- Role: front and roof of a small sumo robot's upper deck; it shields a sensor board and keeps the batteries down.
- Datum: centre of the board's front edge, on its underside; y to the rear, z up. The board is 84 mm wide.
- Posts: M2.5 threads at (±32, 20.5), tops at z = 15.6.
- Two eye holders: upright oblongs, 7 x 15 mm, centred at x = ±29, z = 0.8, their noses at y = -2.7. They look forward.
- Scoop: top edge at y = -1.6, z = -9.
- Batteries: top at z = 13, from y = 12 to the rear, where they slide out.
- Sponge pad, 30 x 10 x 4 mm, at y = 14 to 24 on the batteries: pushes up with 7.5 N at most.
- Width limit: 100 mm gauge.
- One a year, and it comes off for repairs.

Fascia, brow and roof in one sheet need only two screws, so the cover is laser-cut from 1 mm 5052-H32, folded twice and painted.

The fascia is 87 mm wide, covering the board by 1.5 mm on each side. It stands 0.5 mm ahead of the board and ends 1 mm above the scoop. Two oblong windows leave 0.3 mm round the eye holders, whose noses stand out 1.2 mm and take blows first. The brow is only 8 mm deep, so that its bend starts 2.2 mm above the windows. A brow 10 mm deep would leave 1.1 mm, where 1 mm sheet wants at least 2 mm, and folding would pull their tops out of shape.

A 30° brow leads to the roof, which rests on the posts and leaves 2.6 mm over the batteries, so the sponge is pressed by 1.4 mm. The roof stops at y = 24 and leaves the rear open.

The sponge's 7.5 N bends the roof between its screws. Counting the 17 mm flat strip alone, that is 92 / 2.8 = 33 MPa, well below yield.

The part in build123d (millimetres):

```python
"""Cover. Fascia, brow and roof in one; the origin is on the fascia's lower front edge."""

from math import radians, tan
from build123d import *

SIDES = (-1, 1)
SHEET = 1
BEND_R = 1
M1_6 = 1.6
M2 = 2
M2_5 = 2.5
CLEAR = {M1_6: 1.8, M2: 2.4, M2_5: 2.9}
CAP_Z, CAP_T = 22, 3
CAP_TOP = CAP_Z + CAP_T
BOARD_T = 1.6
PILLAR_X = 32
PILLAR_Y = -4.5
PILLAR_L = 22
POST_L = 14
DECK_Z = CAP_TOP + PILLAR_L
DECK_TOP = DECK_Z + BOARD_T
ROOF_Z = DECK_TOP + POST_L + SHEET
FASCIA_Y, FASCIA_Z, BROW_RUN, BROW_SLOPE, ROOF_REAR_Y = -26.5, 39, 8, 30, -1  # a longer brow brings its bend too near the windows
FASCIA_W, BROW_W, ROOF_W, ROOF_CORNER_R = 87, 83, 81, 2
FASCIA_H = ROOF_Z - BROW_RUN * tan(radians(BROW_SLOPE)) - FASCIA_Z
LENS_PLAY = 0.6  # in the fascia's windows: 0.3 on each side of an eye holder
EYE_X = 29
EYE_PITCH = 8
EYE_Z = DECK_Z + BOARD_T / 2
EYE_HOLDER_W = 7


def both_sides(half):
    """The closed outline of a symmetric piece, from the corners of its +x half."""
    return half + [(-x, y) for x, y in reversed(half)]


PILLARS = [(s * PILLAR_X, PILLAR_Y) for s in SIDES]


def eye_outline(more=0):
    with BuildSketch() as outline:
        SlotCenterToCenter(EYE_PITCH, EYE_HOLDER_W + more, rotation=90)
    return outline.sketch


top, depth = ROOF_Z - FASCIA_Z, ROOF_REAR_Y - FASCIA_Y
with BuildPart() as cover:
    with BuildSketch(Plane.YZ) as section:
        for inset, mode in ((0, Mode.ADD), (SHEET, Mode.SUBTRACT)):
            knee = (inset, FASCIA_H - inset * tan(radians(90 - BROW_SLOPE) / 2))
            ridge = (BROW_RUN + inset * tan(radians(BROW_SLOPE) / 2), top - inset)
            with BuildLine():
                skin = FilletPolyline((inset, 0), knee, ridge, (depth, top - inset), radius=BEND_R + SHEET - inset)
                Polyline(skin @ 1, (depth, 0), skin @ 0)
            make_face(mode=mode)
    extrude(amount=FASCIA_W / 2, both=True)
    with BuildSketch() as plan:
        Polygon(*both_sides([(FASCIA_W / 2, 0), (FASCIA_W / 2, SHEET), (BROW_W / 2, BROW_RUN), (ROOF_W / 2, depth)]), align=None)
        fillet(plan.vertices().group_by(Axis.Y)[-1], ROOF_CORNER_R)
    extrude(amount=top, mode=Mode.INTERSECT)
    with BuildSketch(Plane.XZ):
        with Locations([(s * EYE_X, EYE_Z - FASCIA_Z) for s in SIDES]):
            add(eye_outline(LENS_PLAY))
    extrude(amount=-SHEET, mode=Mode.SUBTRACT)
    with Locations([(x, y - FASCIA_Y, top) for x, y in PILLARS]):
        Hole(CLEAR[M2_5] / 2, SHEET)

result = cover.part
```
